Close the gap round the edge of a carrier's lifting deck, so that nobody sees or reaches the mechanism. Two equal pieces go round each deck: 400 a year.

The deck is 600 mm wide and 840 mm long, with its corners cut by 38 mm and rounded to 8 mm. Take its centre as datum. M5 threads in its underside, on each half, lie at x = ±160, 404 mm from the centre along the length, and at x = ±284, 60 and 320 mm along.

The deck goes up, down and round, with 55 mm between its lowest and highest place. Inside the skirt, a fixed ring of 200 mm radius on the body and a sleeve that hangs from the deck within it shut in the gears and screws over the whole stroke. At its lowest, the highest screw heads on the body below are 89.8 mm under the deck's underside. A finger gap of 25 mm must remain above them at any angle. Loads are only knocks and hands. The lower rim gets touched, so it must not cut.

The height follows from the gap: 89.8 - 25 = 64.8 mm at most. I take 64 mm, which leaves 25.8 mm.

The skirt hides the mechanism from the side, but does not keep a hand out by itself: at full lift 25.8 + 55 = 80.8 mm stand open under it. The ring and the sleeve keep hands off the gears and screws, so the carrier must not run without them. They don't guard the gap under the rim itself: when the deck comes down, it shuts to 25.8 mm, which spares a finger but crushes a hand, as that needs 100 mm (ISO 13854). A deeper skirt would take the finger gap, so the deck may be lowered only where people are kept out of its reach.

Each half is one strip of 2 mm 5052-H32, an alloy that bends without cracking. Unrolled it is about 1.4 m long, which is why the split at mid-length helps. Four 45 degree bends follow the deck's cut corners, with an 8 mm outside radius to match. Each end stops 0.5 mm short of the middle, so the halves meet with a 1 mm gap.

Three tabs fold in under the deck, one 420 mm long at the end and one of 310 mm on each side. They are 26 mm wide, and six 5.5 mm holes take the screws. Reliefs of 4 x 6 mm at the tabs' ends keep the bends from tearing. The tabs must be bent first, while the strip is still flat, and the corners after.

The router breaks the lower rim, and black powder coat covers it.

The model, in FreeCAD:

```python
"""Deck skirt. One half of the skirt, with three tabs under the deck plate; z = 0 on the tabs."""

import math

import FreeCAD as App
import Part
from FreeCAD import Vector

SIDES = (-1, 1)  # left, right
X, Y, Z = Vector(1, 0, 0), Vector(0, 1, 0), Vector(0, 0, 1)
CLEAR = {3: 3.4, 4: 4.5, 5: 5.5, 6: 6.6, 8: 9, 10: 11}  # ISO 273 medium clearance holes
DECK_X = 300
DECK_CUT = 38
SKIRT_H = 64
SKIRT_T = 2
DECK_Y = 420
SKIRT_SCREWS = [(x, -DECK_Y + 16) for x in (-160, 160)] + [(s * (DECK_X - 16), y) for s in SIDES for y in (-320, -60)]


def frame(origin, z_dir, x_dir):
    """A place with its z along z_dir."""
    return App.Placement(Vector(*origin), App.Rotation(x_dir, z_dir.cross(x_dir), z_dir, "ZXY"))


def beside(points, by):
    """The line that runs parallel to a polyline, on its left."""
    ways = [(Vector(*b, 0) - Vector(*a, 0)).normalize() for a, b in zip(points, points[1:])]
    lefts = [Z.cross(way) for way in (ways[0], *ways, ways[-1])]
    moved = [Vector(*p, 0) + (a + b) * (by / (1 + a.dot(b))) for p, a, b in zip(points, lefts, lefts[1:])]
    return [(p.x, p.y) for p in moved]


def outline(points):
    """A face through corners (x, y), or (x, y, radius) where they are rounded."""
    corners = [Vector(p[0], p[1], 0) for p in points]
    edges, ends = [], []
    for k, corner in enumerate(corners):
        if len(points[k]) == 2:
            ends.append((corner, None, corner))
            continue
        radius = points[k][2]
        back = (corners[k - 1] - corner).normalize()
        ahead = (corners[(k + 1) % len(corners)] - corner).normalize()
        half = back.getAngle(ahead) / 2
        reach = radius / math.tan(half)
        middle = corner + (back + ahead).normalize() * (radius / math.sin(half) - radius)
        ends.append((corner + back * reach, middle, corner + ahead * reach))
    for (start, middle, end), following in zip(ends, ends[1:] + ends[:1]):
        if middle is not None:
            edges.append(Part.Arc(start, middle, end).toShape())
        edges.append(Part.LineSegment(end, following[0]).toShape())
    return Part.Face(Part.Wire(edges))


def folded(points, thickness, radius):
    """The section of a bent sheet: points follow one face, and the metal lies on their left."""
    one, other = list(points), beside(points, thickness)
    for k in range(1, len(points) - 1):
        a, b, c = (Vector(*p, 0) for p in points[k - 1 : k + 2])
        turns_left = (b - a).cross(c - b).z > 0
        one[k], other[k] = (*one[k], radius + thickness * turns_left), (*other[k], radius + thickness * (not turns_left))
    return outline(one + other[::-1])


def holes(points, diameter):
    return [Part.makeCylinder(diameter / 2, 2 * SKIRT_H, Vector(x, y, -SKIRT_H)) for x, y in points]


def deck_half(end):
    return [(-DECK_X, end), (-DECK_X, DECK_CUT - DECK_Y), (DECK_CUT - DECK_X, -DECK_Y), (DECK_X - DECK_CUT, -DECK_Y), (DECK_X, DECK_CUT - DECK_Y), (DECK_X, end)]


bend, tab = 2 * SKIRT_T, 26
tabs = [(frame((0, -DECK_Y, 0), X, Y), 420)] + [(frame((s * DECK_X, -190, 0), Y * s, X * -s), 310) for s in SIDES]

skirt = folded(deck_half(-0.5), SKIRT_T, 3 * SKIRT_T).extrude(Vector(0, 0, -SKIRT_H))
for place, length in tabs:
    w, d, h = 4 * SKIRT_T, 2 * (bend + SKIRT_T), length + 4 * SKIRT_T
    notch = Part.makeBox(w, d, h, Vector(-w / 2, -d / 2, -h / 2))
    skirt = skirt.cut(notch.transformed(place.toMatrix()))
    section = folded([(tab, 0), (0, 0), (0, -3 * bend)], SKIRT_T, SKIRT_T)
    strip = section.translated(Vector(0, 0, -length / 2)).extrude(Vector(0, 0, length))
    skirt = skirt.fuse(strip.transformed(place.toMatrix())).removeSplitter()
skirt = skirt.cut(holes(SKIRT_SCREWS, CLEAR[5]))

result = skirt
Part.show(result)
```
